Carry the 12 mm axle of a robot's drive wheel outside the 3 mm wall of its drive box, in two sealed bearings of 12 x 28 x 8 mm that start 4 and 29 mm from the wall's outer face. The wheel's middle is 63 mm out and can push up with 345 N. Behind the wall is a 6 mm bracket with a 24 mm H7 bore, which must be centred on the axle, and four M4 threads on a 40 mm circle; the wall's own hole is 25 mm. A bend in the wall begins 23 mm above the axle, curves outward with a 4 mm radius and ends in a flange 27 mm above it. The axle has a 16 mm collar inside the inner bearing, and the wheel hub's 28 mm boss starts 43 mm out. It works in wet and dirt; four a year.

Everything that matters here is round and on one axis, so I turn it from 6061-T6 bar, with the bearing seat, shoulder and groove cut in one chucking.

The body is 50 mm across and 41 mm long, 2 mm short of the hub. The 28 mm H7 seat runs through from the wheel's side, so both bearings go in from there. A shoulder takes inward thrust, and a groove of 29.4 x 1.3 mm holds a circlip for outward thrust. The shoulder is relieved to 24 mm, so it touches only the outer ring, and a 19 mm bore clears the collar.

A spigot of 23.96 mm diameter and 8.5 mm length passes the wall freely and centres the bracket.

The wheel's push tilts the housing with 345 x 63 = 21.7 N m, or about 290 N in each of two M4 screws. The four 4.5 mm screw holes run the whole length and leave 3.75 mm of wall to the seat. A 2 mm chamfer ends the seating face at 46 mm across, just where the bend begins.

The model, in FreeCAD:

```python
"""Bearing housing. Both bearings go in from the wheel's side; the shoulder takes thrust inward, the circlip outward."""

import math
import FreeCAD as App
import Part
from FreeCAD import Vector

CLEAR = {3: 3.4, 4: 4.5, 5: 5.5, 6: 6.6, 8: 9}  # clearance holes, ISO 273
BOX_T = 3
BOX_OUT = 142
BRACKET_T = 6
BEARING_D, BEARING_W, BEARING_YS = 28, 8, (146, 171)
HOUSING_D, HOUSING_L, HOUSING_PCD, HOUSING_WAY, HOUSING_RELIEF, RELIEF_DEEP = 50, 41, 40, 19, 24, 1
HOUSING_FOOT = 2  # chamfer round the seating face, which clears the bend of the box's flange
SPIGOT_BORE, SPIGOT_PLAY, SPIGOT_L = 24, 0.04, BOX_T + BRACKET_T - 0.5
SPIGOT_D = SPIGOT_BORE - SPIGOT_PLAY
GROOVE_D = 29.4
GROOVE_W = 1.3
END_PLAY = 0.2
GROOVE_Y = BEARING_YS[1] + BEARING_W + END_PLAY
LEAD_IN = 0.5


def sin(angle):
    return math.sin(math.radians(angle))


def cos(angle):
    return math.cos(math.radians(angle))


def ring_of_four(pcd, turn=0):
    return [(pcd / 2 * cos(angle + turn), pcd / 2 * sin(angle + turn)) for angle in range(45, 360, 90)]


def turned_section(items):
    """A half section (r, z) to revolve about z."""
    points = [Vector(r, 0, z) for r, z in items]
    return Part.Face(Part.makePolygon(points + points[:1]))


seat, groove, bore, c = BEARING_YS[0] - BOX_OUT, GROOVE_Y - BOX_OUT, BEARING_D / 2, LEAD_IN
housing = turned_section([
    (HOUSING_WAY / 2, -SPIGOT_L), (SPIGOT_D / 2 - c, -SPIGOT_L), (SPIGOT_D / 2, c - SPIGOT_L), (SPIGOT_D / 2, 0),
    (HOUSING_D / 2 - HOUSING_FOOT, 0), (HOUSING_D / 2, HOUSING_FOOT), (HOUSING_D / 2, HOUSING_L - c), (HOUSING_D / 2 - c, HOUSING_L),
    (bore + c, HOUSING_L), (bore, HOUSING_L - c), (bore, groove + GROOVE_W), (GROOVE_D / 2, groove + GROOVE_W), (GROOVE_D / 2, groove), (bore, groove),
    (bore, seat), (HOUSING_RELIEF / 2, seat), (HOUSING_RELIEF / 2, seat - RELIEF_DEEP), (HOUSING_WAY / 2, seat - RELIEF_DEEP),
]).revolve(Vector(0, 0, 0), Vector(0, 0, 1), 360)
holes = [Part.makeCylinder(CLEAR[4] / 2, HOUSING_L + 2, Vector(x, y, -1)) for x, y in ring_of_four(HOUSING_PCD)]

result = housing.cut(holes)
Part.show(result)
```
